This piece closes a walking robot's torso and serves as its deck. Datum: centre of the underside, angles from x, mm.

- Rests on a frame with twelve tabs, 2 x 6 and 2.8 high, 69 out and 14.5 either side of -90° + n x 60°. Four posts, tapped M3, stand at (±20.5, ±45).
- In those six directions legs turn in planes 73 out.
- Carries 2.5 kg on M3 screws at 90°, 210° and 330° on a 56 circle, with spacers 6.4 across. Below each is room 8.4 across and 6 deep.
- Holds a battery lying along 30° with two 28 wide straps.
- Holds a 16 mm stop switch with a 19 mm ring nut at 60°, leaning out 45°, its panel centred 72 out and 4 below datum. A hand strikes it with 80 N.
- Passes plugs of 15.6 x 8.1 at 150° and 300°, about 30 out, and a 9 mm plug at (7.5, -52).
- Two a year.

One piece has to be deck, strap anchor and switch panel, and only two are needed a year, so I print it solid in PLA, top face down.

The plate is 3 mm thick and twelve-sided, 143 mm across flats, which leaves 1.5 mm to the turning legs. Three bosses, 8 mm across and 5 deep, give the payload's threaded inserts the depth that the plate lacks. The inserts lie 2 mm below the surface, in seats for the spacers.

Each strap pulls on a bar only 5 mm wide outside its slot, so the bars are ribbed to 5.4 mm thick.

The switch panel slopes at 45°, which prints without support. It is 7 mm thick, thinned to 3 mm where the ring nut sits. Shoulders under the rim and two ribs, 3 x 4 x 22 mm, lead the blow into the plate.

Two hatches of 17 x 13 mm and a 10 mm keyhole pass the plugs. Further slots and cut-outs open the rest.

CAD program (CadQuery, mm):

```python
"""Top plate."""

import math
import cadquery as cq

LEGS = 6
PITCH = 360 / LEGS
FIRST_LEG = -90
M3_CLEAR = 3.4
PLAY, EDGE = 0.3, 0.5
ARM_T = 3.5  # thickness of the frame's walls, which carry the tabs
TORSO_FLAT = 71.5
TOP_T = 3
SEAT_IN = TORSO_FLAT - ARM_T
TAB_Y, TAB_W, TAB_T = 14.5, 6, 2
POSTS = [(x, y) for y in (-45, 45) for x in (-20.5, 20.5)]
SLOT_W, SLOT_FROM, SLOT_TO, SLOT_Y = 5, 43, 61, 7.5
INNER_SLOT_R, INNER_SLOT_L = 35.5, 15
HATCH_L, HATCH_W, KEYHOLE_D = 17, 13, 10
MOUNT_PCD, MOUNT_AT, MOUNT_BOSS_D, MOUNT_BOSS_H, MOUNT_DEPTH = 56, 90, 8, 5, 7
INSERT_D = 4
INSERT_SINK = 2
SPACER_SEAT_D = 6.6
MOUNTS = 3
RIM_CUTOUT = [(67, -12.5), (67, 12.5), (60.5, 0)]
SIDE_CUTOUT = [(63.5, 16), (50.5, 12.5), (57.5, 3.5)]
MINUS_AT = 150
STOP_AT = 60
HUB_FLAT_AT = 300
AUX_PADS_R = 52
STOP_R, STOP_DROP, STOP_TILT = 72, 7, 45
POD_R, POD_T, PANEL_T = 12, 7, 3
POD_RIB_W, POD_RIB_H, POD_RIB_L, POD_RIB_FOOT = 3, 4, 22, 1.5
STOP_D = 16
STOP_NUT_D = 19
PACK_AT = 30
STRAP_SLOT_R = 65.5
STRAP_SLOT_L = 31
STRAP_SLOT_W = 2
STRAP_RIB = 2.4


def polar(r, angle, side=0.0):
    """The point at radius r toward angle, and side to the left of that line."""
    c, s = math.cos(math.radians(angle)), math.sin(math.radians(angle))
    return (r * c - side * s, r * s + side * c)


def belt(workplane, circles):
    """A band of lines and arcs laid anticlockwise round the circles."""
    runs = []
    for (x0, y0, r0), (x1, y1, r1) in zip(circles, circles[1:] + circles[:1]):
        a = math.atan2(y1 - y0, x1 - x0) - math.asin((r1 - r0) / math.hypot(x1 - x0, y1 - y0))
        runs.append(((x0 + r0 * math.sin(a), y0 - r0 * math.cos(a)), (x1 + r1 * math.sin(a), y1 - r1 * math.cos(a))))
    band = workplane.moveTo(*runs[0][0])
    for (_, end), (onward, _) in zip(runs, runs[1:] + runs[:1]):
        band = band.lineTo(*end).tangentArcPoint(onward, relative=False)
    return band.close()


def turned(tool, angles):
    """Copies of the tool, turned about the plate's middle to each of the angles."""
    copies = cq.Workplane()
    for angle in angles:
        copies = copies.add(tool.rotate((0, 0, 0), (0, 0, 1), angle))
    return copies


GAPS = [k * PITCH for k in range(LEGS)]
LEG_ANGLES = [FIRST_LEG + k * PITCH for k in range(LEGS)]
MOUNT_SPOTS = [polar(MOUNT_PCD / 2, MOUNT_AT + k * 360 / MOUNTS) for k in range(MOUNTS)]
TILT_COS, TILT_SIN = math.cos(math.radians(STOP_TILT)), math.sin(math.radians(STOP_TILT))
STOP_PANEL = cq.Plane(
    origin=(*polar(STOP_R, STOP_AT), TOP_T - STOP_DROP),
    xDir=(*polar(TILT_COS, STOP_AT), -TILT_SIN),  # x runs down its slope
    normal=(*polar(TILT_SIN, STOP_AT), TILT_COS),
)


def torso_plate(thickness, gaps):
    """A twelve-sided plate with a pair of slots toward each leg, and three cut-outs in each of the gaps between them."""
    corner_r = TORSO_FLAT / math.cos(math.radians(PITCH / 4))
    plate = (
        cq.Workplane("XY")
        .polyline([polar(corner_r, PITCH / 4 + k * PITCH / 2) for k in range(2 * LEGS)])
        .close()
        .extrude(thickness)
        .edges("|Z")
        .fillet(3)
    )
    slots = (
        cq.Workplane("XY")
        .pushPoints([((SLOT_FROM + SLOT_TO) / 2, s * SLOT_Y) for s in (1, -1)])
        .slot2D(SLOT_TO - SLOT_FROM, SLOT_W)
        .extrude(thickness)
    )
    plate = plate.cut(turned(slots, LEG_ANGLES))
    for corners in (RIM_CUTOUT, SIDE_CUTOUT, [(x, -y) for x, y in SIDE_CUTOUT]):
        cutout = cq.Workplane("XY").polyline(corners).close().extrude(thickness).edges("|Z").fillet(EDGE)
        plate = plate.cut(turned(cutout, gaps))
    return plate.pushPoints(POSTS).circle(M3_CLEAR / 2).cutBlind(thickness)


def stop_pod():
    """The sloping panel of the emergency stop. Its shoulders reach under the top plate's rim, and two ribs lead a hand's blow into the plate."""
    shoulders = [(0, POD_R), (-2 * POD_R, POD_R), (-2 * POD_R, -POD_R), (0, -POD_R)]
    rib = [(0, 0), (0, -POD_RIB_H), (POD_RIB_W, -POD_RIB_H), (POD_RIB_W, -POD_RIB_FOOT), (POD_RIB_W + POD_RIB_FOOT, 0)]
    circles = [(0, 0, POD_R), *[(x, y, POD_RIB_W) for x, y in shoulders]]
    pod = belt(cq.Workplane(STOP_PANEL), circles).extrude(-POD_T)
    above = cq.Workplane("XY", origin=(0, 0, TOP_T)).rect(4 * TORSO_FLAT, 4 * TORSO_FLAT).extrude(TORSO_FLAT)
    pod = pod.cut(above)
    rim = cq.Plane(
        origin=(*polar(TORSO_FLAT, STOP_AT), 0),
        xDir=(*polar(0, STOP_AT, 1), 0),
        normal=(*polar(1, STOP_AT), 0),
    )
    for s in (1, -1):
        pod = pod.union(cq.Workplane(rim).polyline([(s * (POD_R + y), z) for y, z in rib]).close().extrude(-POD_RIB_L))
    return pod


blank, pod = torso_plate(TOP_T, [angle for angle in GAPS if angle != STOP_AT]), stop_pod()
bar_from = STRAP_SLOT_R + STRAP_SLOT_W / 2

# the rim is cut back to the stop's panel
plate = blank.cut(cq.Workplane(STOP_PANEL).rect(3 * POD_R, 2 * POD_R).extrude(POD_R)).union(pod)

# 16 mm panel hole, and room for the ring nut
plate = plate.cut(cq.Workplane(STOP_PANEL).circle((STOP_D + PLAY) / 2).extrude(-POD_T))
plate = plate.cut(
    cq.Workplane(STOP_PANEL).workplane(offset=-PANEL_T).circle(STOP_NUT_D / 2 + PLAY).extrude(PANEL_T - POD_T)
)

# bosses of the payload's inserts, in the room below the plate
plate = plate.pushPoints(MOUNT_SPOTS).circle(MOUNT_BOSS_D / 2).extrude(-MOUNT_BOSS_H)

plate = (
    plate.copyWorkplane(cq.Workplane("XY", origin=(0, 0, TOP_T)))
    # ribbed bars that the straps pull on
    .polarArray((bar_from + TORSO_FLAT) / 2, PACK_AT + 90, 360, 2)
    .rect(TORSO_FLAT - bar_from, STRAP_SLOT_L + 1)
    .extrude(-TOP_T - STRAP_RIB)
    # the inserts lie sunk, clear of the battery's skin
    .pushPoints(MOUNT_SPOTS)
    .cboreHole(INSERT_D, SPACER_SEAT_D, INSERT_SINK, MOUNT_DEPTH)
    .polarArray(INNER_SLOT_R, 0, 360, 2 * LEGS)
    .slot2D(INNER_SLOT_L, SLOT_W, 90)
    .cutBlind(-TOP_T)
)

tabs = (
    cq.Workplane("XY")
    .pushPoints([(SEAT_IN + TAB_T / 2, TAB_Y), (SEAT_IN + TAB_T / 2, -TAB_Y)])
    .rect(TAB_T + PLAY, TAB_W + PLAY)
    .extrude(TOP_T)
)
plate = plate.cut(turned(tabs, LEG_ANGLES))

# for the straps
plate = (
    plate.polarArray(STRAP_SLOT_R, PACK_AT + 90, 360, 2)
    .slot2D(STRAP_SLOT_L, STRAP_SLOT_W, 90)
    .cutBlind(-TOP_T)
)

# The plate lifts off over both XT60 plugs and the payload's plug
hatch = (
    cq.Workplane("XY", origin=(INNER_SLOT_R + (SLOT_W - HATCH_L) / 2, 0, 0))
    .box(HATCH_L, HATCH_W, TOP_T, centered=(True, True, False))
    .edges("|Z")
    .fillet(1)
)
plate = plate.cut(turned(hatch, (HUB_FLAT_AT, MINUS_AT)))
plate = plate.pushPoints([polar(AUX_PADS_R, FIRST_LEG, SLOT_Y)]).circle(KEYHOLE_D / 2).cutBlind(-TOP_T)

result = plate
```
